In a hand-pressed toy this gear passes the motion of an acetal rack to an acetal pinion, turning on a fixed 1.5 mm steel pin. Along the pin, from the gearbox's middle plane, the rack's teeth run from -4.5 to 4.5 mm and the pinion's from -4.5 to 0.4 mm, both module 0.6 and 20 degrees; the rack's pitch line is 5.88 mm from the pin, and the 10-tooth pinion, shifted out 0.3 module, sits at 9.02 mm centres and must turn 1.9 times as fast. A larger wheel on the pinion's shaft sweeps to within 1.8 mm of the pin's axis between 0.4 and 3.2 mm, housing faces stand at -4.95 and 3.75 mm, and the rack pushes with 10.5 N, or up to 29 N when the drive is blocked; we need 200,000 a year.

A ratio of 1.9 to a 10-tooth pinion gives 19 teeth, shifted out 0.3 module to suit the centres and thicken the roots. The gear is PA6, since both mates are acetal, and it is moulded with teeth and bore in the same mould half so that they run true.

The teeth occupy -4.5 to 0 mm. A blocked drive puts 29 / (4.5 x 0.6 x 0.35) = 31 MPa on a root, which PA6 bears.

From there to the far housing face the gear must still be located, but the larger wheel sweeps past. So a slim sleeve, 3 mm across at its end, reaches to 3.6 mm and leaves about 0.25 mm to that wheel. A 4 mm hub does the same job on the near side. Both ends leave 0.15 mm of play.

Recesses of 7.6 mm on both faces leave a 1.8 mm web, which keeps the section even and hides the gate's pip. The bore is 1.7 mm.

The part in CadQuery (millimetres):

```python
"""First gear."""

from math import acos, cos, degrees, hypot, pi, radians, sin, tan
import cadquery as cq

DRAFT = 0.6
PLAY = 0.2  # running fits, on the diameter
MODULE, PRESSURE_ANGLE, SHIFT, BACKLASH = 0.6, 20, 0.3, 0.12  # every gear is shifted out, which thickens its roots
FIRST_TEETH = 19
WHEEL_FORM = (1, 1.3)
ROOT_RADIUS = 0.18
PIN_D = 1.5
MESH_1 = (-4.5, 0)
MESH_3 = (3.6, 6.6)
GEAR_HUB_D = 4
SLEEVE_D = 3
FIRST_RECESS_D = 7.6
FIRST_WEB = 1.8
HUB_PROUD = 0.3


def teeth(count, form, start, end):
    """An involute gear from start to end along Z, with a tooth on +X and rounded roots."""
    alpha, pitch_r = radians(PRESSURE_ANGLE), MODULE * count / 2
    base_r, tip_r, root_r = pitch_r * cos(alpha), pitch_r + MODULE * (form[0] + SHIFT), pitch_r - MODULE * (form[1] - SHIFT)
    half = (MODULE * (pi / 2 + 2 * SHIFT * tan(alpha)) - BACKLASH / 2) / (2 * pitch_r) + tan(alpha) - alpha

    def flank(r, side):
        roll = acos(min(base_r / r, 1))
        angle = side * (half - tan(roll) + roll)
        return (r * cos(angle), r * sin(angle))

    radii = [base_r + (tip_r - base_r) * (k / 4) ** 2 for k in range(5)]
    below, above = [[flank(r, side) for r in radii] for side in (-1, 1)]
    plane = cq.Workplane("XY", origin=(0, 0, start))
    tooth = (
        plane.moveTo(root_r / 2, below[0][1])
        .lineTo(*below[0])
        .spline(below[1:], includeCurrent=True)
        .threePointArc((tip_r, 0), above[-1])
        .spline(above[-2::-1], includeCurrent=True)
        .lineTo(root_r / 2, above[0][1])
        .close()
        .extrude(end - start)
    )
    wheel = plane.circle(root_r).extrude(end - start)
    for k in range(count):
        wheel = wheel.union(tooth.rotate((0, 0, 0), (0, 0, 1), 360 * k / count))
    return (
        wheel.edges("|Z")
        .filter(lambda e: hypot(e.Center().x, e.Center().y) < root_r + 0.01)
        .fillet(ROOT_RADIUS)
    )


FIRST_HUB = (MESH_1[0] - HUB_PROUD, MESH_3[0])
FIRST_WEB_X = (sum(MESH_1) - FIRST_WEB) / 2
RECESS_DEPTH = (MESH_1[1] - MESH_1[0] - FIRST_WEB) / 2

hub = (
    cq.Workplane("XY", origin=(0, 0, FIRST_HUB[0]))
    .circle(GEAR_HUB_D / 2)
    .extrude(FIRST_WEB_X - FIRST_HUB[0])
)

# the sleeve narrows toward its free end
sleeve_length = FIRST_HUB[1] - FIRST_WEB_X
sleeve = (
    cq.Workplane("XZ")
    .polyline([
        (0, FIRST_WEB_X),
        (SLEEVE_D / 2 + sleeve_length * tan(radians(DRAFT)), FIRST_WEB_X),
        (SLEEVE_D / 2, FIRST_HUB[1]),
        (0, FIRST_HUB[1]),
    ])
    .close()
    .revolve(360, (0, 0), (0, 1))
)

gear = (
    teeth(FIRST_TEETH, WHEEL_FORM, *MESH_1)
    .faces("<Z").workplane(origin=(0, 0, 0)).circle(FIRST_RECESS_D / 2).cutBlind(-RECESS_DEPTH)
    .faces(">Z").workplane(origin=(0, 0, 0)).circle(FIRST_RECESS_D / 2).cutBlind(-RECESS_DEPTH)
    .union(hub)
    .union(sleeve)
    .faces("<Z").workplane(origin=(0, 0, 0)).hole(PIN_D + PLAY)
    .faces("<Z").edges(cq.selectors.RadiusNthSelector(0)).chamfer(PLAY)
)

result = gear
```
